The load blade of a robot's fork has a leg under each long edge. One leg must also take the drive.

Datum: the blade's front end and underside.

- The blade is 425 mm long and 6.35 thick, with M4 screws from above every 50 mm from y = 12.5 to 412.5.
- A 53-tooth gear, module 1, 20 degrees, turns on an axis 48 mm below the blade. It meets this leg from y = 19 to y = 446.
- Three cam followers with M5 studs, 7.5 mm long, stand on the leg's inner face at y = 203, 346 and 417, 13.7 mm below the blade.
- With 35 kg on the blade, this leg bends with 23 N m at y = 346, and a follower carries 494 N.
- Tooth force: up to 140 N.
- A belt shield passes 24 mm below the blade. There is 21 mm of room outward from the inner face.
- Clean room, little grease. 60 a year.

Since the gear runs on to y = 446, the leg has to be longer than the blade. I cut 146 teeth of module 1, which makes it 458.7 mm long, with 34 mm standing out behind.

The teeth want steel, and the follower threads gain by it, so it is C45 flat bar, 12.7 x 22.2 mm, sawn, with the teeth milled along its lower edge and the whole nickel plated against rust. The tooth tips stay 1.75 mm above the shield. At the follower the 23 N m gives about 30 MPa, with teeth and thread taken off the section.

The three M5 threads are cut on the mill and the teeth after them, both from the face that meets the blade, so tracks and mesh share one datum. They are blind, 8.8 mm deep, so the outer face stays closed. Nine blind M4 threads take the blade's screws. Each tooth is 0.04 mm thin for backlash.

The part in build123d (millimetres):

```python
"""Rack bar. The blade's leg that takes the drive.
Drawn upside down: x runs back from the blade's front end (the brief's y), the inner face looks along +y, and z = 0 is the teeth's pitch line, 21.225 below the blade."""

import math
from build123d import *

PITCH = {3: 0.5, 4: 0.7, 5: 0.8, 6: 1, 8: 1.25, 10: 1.5}
UP = (0, 0, 1)
DOWN = (0, 0, -1)
BACK = (0, 1, 0)
ROLLER_Z = 555.3
BLADE_ROLLER_Y = (-517, -446)
NOSE_ROLLER_Y = -660
BLADE_Y = (-863, -438)
BLADE_Z = 569
BLADE_SCREW_PITCH = 50
BLADE_LONG = BLADE_Y[1] - BLADE_Y[0]
BLADE_SCREW_Y = [BLADE_SCREW_PITCH * k for k in range(-4, 5)]
BAR_WIDE = 12.7
BAR_HIGH = 22.225
TRANSFER_MODULE = 1
BAR_TEETH = 146
BAR_PITCH_Z = BLADE_Z - BAR_HIGH + TRANSFER_MODULE


def at(point, way=UP, x_way=None):
    """A place with its z axis along way."""
    return Location(Plane(origin=point, x_dir=x_way, z_dir=way))


def holes(d, points, deep, way=UP):
    """Holes that start at the points, in a face that looks along way."""
    with Locations(*(at(p, way) for p in points)):
        Cylinder(d / 2, deep, align=(Align.CENTER, Align.CENTER, Align.MAX), mode=Mode.SUBTRACT)


def blind_threads(size, points, deep, way=UP):
    """Blind tapped holes, drilled two pitches deeper than the thread."""
    holes(size, points, deep, way)
    holes(size - PITCH[size], points, deep + 2 * PITCH[size], way)


def outline(plane, points, radius=0):
    """A closed outline of straight lines, its corners rounded."""
    with BuildSketch(plane) as sketch:
        with BuildLine():
            Polyline(*points, close=True)
        make_face()
        if radius:
            fillet(sketch.vertices(), radius)
    return sketch.sketch


BACKLASH = 0.04  # every tooth is cut so much thin; with the play in the robot's other gears and in the fork's slides, the blade has 1.0 of play along the fork, and its tip 1.8 to each side at full reach


def rack(module, teeth, high):
    """The side of a rack along x, its teeth up and its pitch line at z = 0."""
    pitch, slope = math.pi * module, math.tan(math.radians(20))
    half = lambda z: pitch / 4 + BACKLASH / 2 + z * slope
    gap = [(-half(module), module), (-half(-1.25 * module), -1.25 * module), (half(-1.25 * module), -1.25 * module), (half(module), module)]
    gaps = [((k + 0.5) * pitch + x, z) for k in range(teeth) for x, z in gap]
    return outline(Plane.XZ, [(0, module - high), (0, module), *gaps, (teeth * pitch, module), (teeth * pitch, module - high)])


with BuildPart() as part:
    extrude(rack(TRANSFER_MODULE, BAR_TEETH, BAR_HIGH), BAR_WIDE / 2, both=True)
    blind_threads(4, [(y + BLADE_LONG / 2, 0, BAR_PITCH_Z - BLADE_Z) for y in BLADE_SCREW_Y], 7, DOWN)
    blind_threads(5, [(y - BLADE_Y[0], BAR_WIDE / 2, BAR_PITCH_Z - ROLLER_Z) for y in (*BLADE_ROLLER_Y, NOSE_ROLLER_Y)], 8.8, BACK)

result = part.part
```
